- Piston rod of a double-acting cylinder, 40 mm bore, 84 mm stroke, that swings one joint of a deep-sea arm. Distances run from the rod's piston end.
- Piston: 16 mm long, M16x1.5 over its first 13.5 mm, then a 16.2 mm recess for a 13.5x1.5 O-ring. It must seat against the rod.
- Gland: 20 mm H7 bore with seal and wiper. Its front lies at 125 mm with the rod fully in; the wiper must stay on the full diameter.
- Position sensor: a fixed probe, 6 mm across and 100 mm long, enters from the piston end. Its ring magnet, 12x8x4 mm, travels with the rod.
- Rod eye: M16x1.5 thread from 136.5 to 154.5 mm, with a 6 mm lock nut before it.
- Load: 26 kN push, 20 kN pull.
- Seawater outside, oil inside. No precipitation-hardening stainless in store.
- 20 a year.

A seal, a thread at each end and a probe up the middle set this shape. The rod is turned from stainless 420, the hardenable grade at hand, then hardened and ground to 19.87 mm. Nickel and chrome, 0.05 mm a side, bring it to a running fit in the 20 mm bore and keep the sea off the steel.

A 9 mm hole, 103 mm deep, clears the probe; a 12 mm pocket at its mouth holds the magnet. The weakest section is the 13.8 mm neck behind the piston's thread, where the O-ring lies: 20 kN over 86 mm² is 230 MPa, low for hardened 420.

The full diameter runs to 127 mm, 2 mm past the gland, so the wiper never drops into the next groove. The front thread ends at 152.5 mm, which gives the eye 16 mm of engagement and stops short of its thread's end.

The part in CadQuery (millimetres):

```python
"""Small rod."""

import cadquery as cq

LEAD_IN = 0.5
ROD_NICKEL = 0.03
ROD_CHROME = 0.02
UNDER_PLATE = 2 * (ROD_NICKEL + ROD_CHROME) + 0.03  # rods and spindles are ground so far under size, and are f7 when plated and polished

# azimuth and wrist pitch
SMALL_ROD = 20
SMALL_FLOOR = 28
SMALL_PISTON = 16
SMALL_CLOSED = 204.5
SMALL_ROD_THREAD = 16

# relief behind a rod's thread; an O-ring in it seals the piston
NECK_DEPTH = 1.1
NECK_WIDTH = 2.5

STROKE_SENSOR_LENGTH = 100
STROKE_SENSOR_HOLE = 9
STROKE_SENSOR_MAGNET = 12
STROKE_SENSOR_MAGNET_LENGTH = 4 + 8

ROD_EYE_END = 40
ROD_EYE_THREAD = 16
ROD_EYE_ROD_TIP = 24
ROD_EYE_NUT = 6  # a narrow lock nut, DIN 80705, passes the pivot's pin at full stroke
STROKE_SENSOR_MAGNET_LENGTH = 4


def rod_neck(thread, rod, z):
    """From the end of a rod's thread to the shoulder at z, on which the piston seats."""
    root, r = thread / 2 - NECK_DEPTH, (rod - UNDER_PLATE) / 2
    return [(thread / 2, z - NECK_WIDTH), (root, z - NECK_WIDTH), (root, z), (r - 0.3, z), (r, z + 1)]


def rod_tail():
    """The piston's end of a rod, from the bottom of the sensor's hole outward; z from the piston's back."""
    bottom, thread = STROKE_SENSOR_LENGTH + 3, SMALL_ROD_THREAD / 2
    hole, magnet = STROKE_SENSOR_HOLE / 2, STROKE_SENSOR_MAGNET / 2
    return [(0, bottom), (hole, bottom), (hole, STROKE_SENSOR_MAGNET_LENGTH), (magnet, STROKE_SENSOR_MAGNET_LENGTH),
            (magnet, 0), (thread - 1, 0), (thread, 1),
            *rod_neck(SMALL_ROD_THREAD, SMALL_ROD, SMALL_PISTON)]


SMALL_ROD_TIP = SMALL_CLOSED - SMALL_FLOOR - ROD_EYE_ROD_TIP
SMALL_ROD_SHOULDER = SMALL_CLOSED - SMALL_FLOOR - ROD_EYE_END - ROD_EYE_NUT - 3


def small_rod_section():
    rod, thread, z = (SMALL_ROD - UNDER_PLATE) / 2, ROD_EYE_THREAD / 2, SMALL_ROD_SHOULDER
    return rod_tail() + [(rod, z - LEAD_IN), (rod - LEAD_IN, z), (thread - 1.1, z), (thread - 1.1, z + 2.5), (thread, z + 2.5),
                         (thread, SMALL_ROD_TIP - 1), (thread - 1, SMALL_ROD_TIP), (0, SMALL_ROD_TIP)]


result = cq.Workplane("XZ").polyline(small_rod_section()).close().revolve(360, (0, 0), (0, 1))
```
